On the left of a drone's battery hatch, a 10 × 3 mm magnet must be held under a matching one in the lid, and the thin shell beside it must be kept from sagging under the lid's foam seal, which presses with 18 N per metre of rim. Measured from the craft's centre and the plane of its arms, the magnet's upper face is centred at x = -70 (the nose points to -x, so left is -y), 93 mm out and 57 up; the 1.2 mm shell ends 103 mm out, and its outside passes about 68 high at 114 out, 63 at 131, 50 at 141 and 36 at 150, while a rib of the lid comes down to about 58 high between 99 and 101 out. We need 120 a year, for outdoor use.

Two jobs meet here: the magnet lies inside the opening, and the only thing to hold it is the shell outside. So the seat is a tongue, 15 mm wide and 6 mm thick, that runs outward from the magnet and grows into a wedge under the shell.

The wedge begins 12 mm from the magnet's centre, just beyond the shell's edge and clear of the lid's rib. It ends at 54 mm, over the shoulder and down the flank. There it bears on a steep part of the shell, which is much stiffer than the flat rim. Its top follows the skin with 0.2 mm for glue, and its underside slopes with it to save material.

The magnet is glued flush into a pocket 10.4 mm across and 3 mm deep. Sintered PA12 gives the curved face directly.

The part in build123d (millimetres):

```python
"""Left catch seat."""

import functools
import math
from build123d import *

GLUE = 0.2  # bond line on the shells
WALL = 1.2
DRAFT = 0.08  # slope of the shells at their parting
SKIRT = 6  # the skins run on past the parting, where they are trimmed
BELLY = -125  # flat of the belly
HULL = [
    (-344, 5, 2, 5, 4, 4, 8, 8, 5),
    (-340, 18, 4, 17, 14, 14, 22, 22, 18),
    (-332, 30, 8, 28, 28, 24, 40, 40, 38),
    (-315, 42, 13, 38, 46, 33, 61, 61, 62),
    (-290, 54, 17, 46, 65, 42, 83, 83, 85),
    (-252, 67, 21, 53, 85, 51, 104, 104, 104),
    (-217, 76, 23, 57, 100, 57, 120, 131, 115),
    (-182, 83, 25, 60, 110, 62, 133, 159, 122),
    (-120, 91, 27, 64, 121, 67, 146, 196, -BELLY),
    (-50, 95, 30, 66, 127, 69, 153, 237, -BELLY),
    (0, 94, 32, 66, 128, 68, 154, 260, -BELLY),
    (50, 90, 33, 63, 127, 66, 154, 240, -BELLY),
    (120, 81, 33, 54, 121, 59, 147, 204, -BELLY),  # rear of the belly
    (182, 69, 32, 43, 108, 50, 131, 172, 110),
    (217, 59, 31, 35, 96, 43, 115, 147, 90),
    (238, 49, 29, 27, 83, 37, 100, 114, 74),
    (254, 40, 26, 21, 69, 31, 85, 85, 59),
    (267, 29, 20, 17, 46, 19, 60, 60, 41),
    (278, 16, 9, 12, 20, 11, 29, 29, 19),
    (283, 5, 2, 5, 4, 4, 8, 8, 5),
]
STRAKE_TOP, STRAKE_UNDER = 26, 32  # the strakes' thickness near their edge
FIN_Y, FIN_W, FIN_SWEEP, FIN_FROM, FIN_TO = 76, 20, 10, 180, 250  # the shoulders end in two tail fins
CATCH_D = 15
CATCH_T = 6
MAGNET_D = 10
MAGNET_T = 3
CATCHES = [(-173, 0, 70, 180, 14, 34, CATCH_T), *[(-70, way * 93, 57, way * 90, 12, 54, 23) for way in (1, -1)], *[(114, way * 77, 44, way * 110, 18, 72, 11) for way in (1, -1)]]
UNDER = (Align.CENTER, Align.CENTER, Align.MAX)


def bends(points, closed=False):
    """For each corner (point, radius): where its arc begins, its middle and its end, and the headings in and out."""
    out = []
    for k in range(len(points)) if closed else range(1, len(points) - 1):
        (a, _), (p, r), (b, _) = points[k - 1], points[k], points[(k + 1) % len(points)]
        u, v = (p - a).normalized(), (b - p).normalized()
        half = math.radians(u.get_angle(v)) / 2
        middle = p + (v - u).normalized() * (r / math.cos(half) - r) if r else p
        out.append((p - u * r * math.tan(half), middle, p + v * r * math.tan(half), u, v))
    return out


def outline(points):
    """A polygon of (x, y) or (x, y, corner radius), anticlockwise whichever way it is given."""
    if sum(a[0] * b[1] - a[1] * b[0] for a, b in zip(points, points[1:] + points[:1])) < 0:
        points = points[::-1]
    arcs, edges = bends([(Vector(p[0], p[1]), p[2] if len(p) > 2 else 0) for p in points], True), []
    for (start, middle, end, _, _), following in zip(arcs, arcs[1:] + arcs[:1]):
        if (end - start).length > 1e-6:
            edges.append(Edge.make_three_point_arc(start, middle, end))
        if (following[0] - end).length > 1e-6:
            edges.append(Edge.make_line(end, following[0]))
    return Face(Wire(edges))


def even(rows, count):
    """Rows on smooth curves through the given ones, closer together toward both ends."""
    steps = [math.hypot(b[0] - a[0], 0.8 * max(abs(v - u) for u, v in zip(a[1:], b[1:]))) for a, b in zip(rows, rows[1:])]
    rates = [[(v - u) / h for u, v in zip(a, b)] for a, b, h in zip(rows, rows[1:], steps)]
    slopes = [rates[0], *([2 * p * q / (p + q) if p * q > 0 else 0 for p, q in zip(a, b)] for a, b in zip(rates, rates[1:])), rates[-1]]
    out = []
    for i in range(count):
        u = i / (count - 1)
        s, k = sum(steps) * (u - 0.8 * math.sin(math.tau * u) / math.tau), 0
        while k < len(steps) - 1 and s > steps[k]:
            s, k = s - steps[k], k + 1
        t, h = s / steps[k], steps[k]
        out.append([(1 + 2 * t) * (1 - t) ** 2 * a + t * (1 - t) ** 2 * h * p + t * t * (3 - 2 * t) * b + t * t * (t - 1) * h * q for a, b, p, q in zip(rows[k], rows[k + 1], slopes[k], slopes[k + 1])])
    return out


def flank(y0, h0, hull, tip, edge):
    """From the shoulder down to the parting: a plain cheek, which grows into the strake."""
    span = max(tip - hull, 0)
    t = min(span / 50, 1)
    grown, root = t * t * (3 - 2 * t), edge + 0.08 * min(span, 100)
    cheek = [(y0 + (hull - y0) * a, h0 * b) for a, b in ((0.36, 0.82), (0.6, 0.66), (0.76, 0.5), (0.86, 0.35), (0.93, 0.21))]
    strake = [((y0 + hull) / 2, (h0 + root) / 2 + 2), (hull - 3, root + 1), (hull + 0.2 * span, root - 0.01 * span), (tip - 0.2 * span - 14, edge), (tip - 5, edge - 6)]
    return [(a[0] + (b[0] - a[0]) * grown + span * (1 - grown) * k / 4, a[1] + (b[1] - a[1]) * grown) for k, (a, b) in enumerate(zip(cheek, strake))]


def cage(row, side):
    """Control points of one cross-section of the upper (1) or lower (-1) skin."""
    x, spine, spine_w, deck, shoulder_y, shoulder, hull, tip, belly = row
    k = min(hull / 120, 1)
    if side > 0:
        valley = min(1.6 * spine_w, 0.68 * shoulder_y)
        half = [(0.22 * valley, spine), (0.57 * valley, deck + 0.4 * (spine - deck)), (valley, deck), ((valley + shoulder_y) / 2 - 4 * k, (deck + shoulder) / 2), (shoulder_y - 8 * k, shoulder + k), (shoulder_y + 6 * k, 0.95 * shoulder)]
    else:
        half = [(hull * a, belly * b) for a, b in ((0.2, 1), (0.42, 1), (0.6, 1), (0.78, 0.84), (0.89, 0.64))]
    half += flank(*half[-1], hull, tip, STRAKE_TOP if side > 0 else STRAKE_UNDER)
    half += [(max(tip, hull) - DRAFT * h, h) for h in (min(3 * k, half[-1][1] / 2), -2, -SKIRT)]
    swept = FIN_SWEEP * min(max((x - FIN_FROM) / (FIN_TO - FIN_FROM), 0), 1) ** 2
    half = [(x + swept * math.exp(-(((y - FIN_Y) / FIN_W) ** 2)), y, h) for y, h in half]
    return [Vector(x, -y, h) for x, y, h in half[::-1]] + [Vector(p) for p in half]


@functools.cache
def skin(side, out=0.0):
    """All that lies within a surface `out` outside the upper (1) or lower (-1) skin."""
    net, wires = [cage(row, side) for row in even(HULL, 64)], []
    for i, row in enumerate(net):
        before, after, points = net[max(i - 1, 0)], net[min(i + 1, len(net) - 1)], []
        for j, p in enumerate(row):
            across = (row[j + 1] - p if j < len(row) - 1 else p - row[j - 1]).normalized() + (p - row[j - 1] if j else row[1] - p).normalized()
            q = p + (after[j] - before[j]).cross(across).normalized() * (out / math.sqrt(across.length / 2))
            x = q.X if 0 < i < len(net) - 1 else row[0].X + (out if i else -out)
            h = q.Z if 0 < j < len(row) - 1 else -SKIRT
            points.append(Vector(x * (1 - DRAFT * min(h, 20) / 250), q.Y, side * h))
        knots = [0] * 3 + list(range(len(points) - 2)) + [len(points) - 3] * 3
        wires.append(Wire([Edge.make_bspline(points, knots, 3), Edge.make_line(points[-1], points[0])]))
    return Solid.make_loft(wires)


def catch_seat(x, y, h, heading, near, far, deep):
    """Reaches from under the shell's rim to a magnet of the hatch, and braces the rim on the shoulder."""
    place = Pos(x, y, h) * Rot(0, 0, heading)
    with BuildPart() as seat:
        with BuildSketch(Plane(place).offset(-CATCH_T)):
            Circle(CATCH_D / 2)
            Rectangle(far, CATCH_D, align=(Align.MIN, Align.CENTER))
        extrude(amount=CATCH_T)
        extrude(place * (Plane.XZ * outline([(near, -CATCH_T), (far, -deep), (far, 20), (near, 20)])), amount=CATCH_D / 2, both=True)
        add(skin(1, -WALL - GLUE), mode=Mode.INTERSECT)
        with Locations(place):
            Cylinder(MAGNET_D / 2 + 0.2, MAGNET_T, align=UNDER, mode=Mode.SUBTRACT)
    return seat.part


result = catch_seat(*CATCHES[2])
```
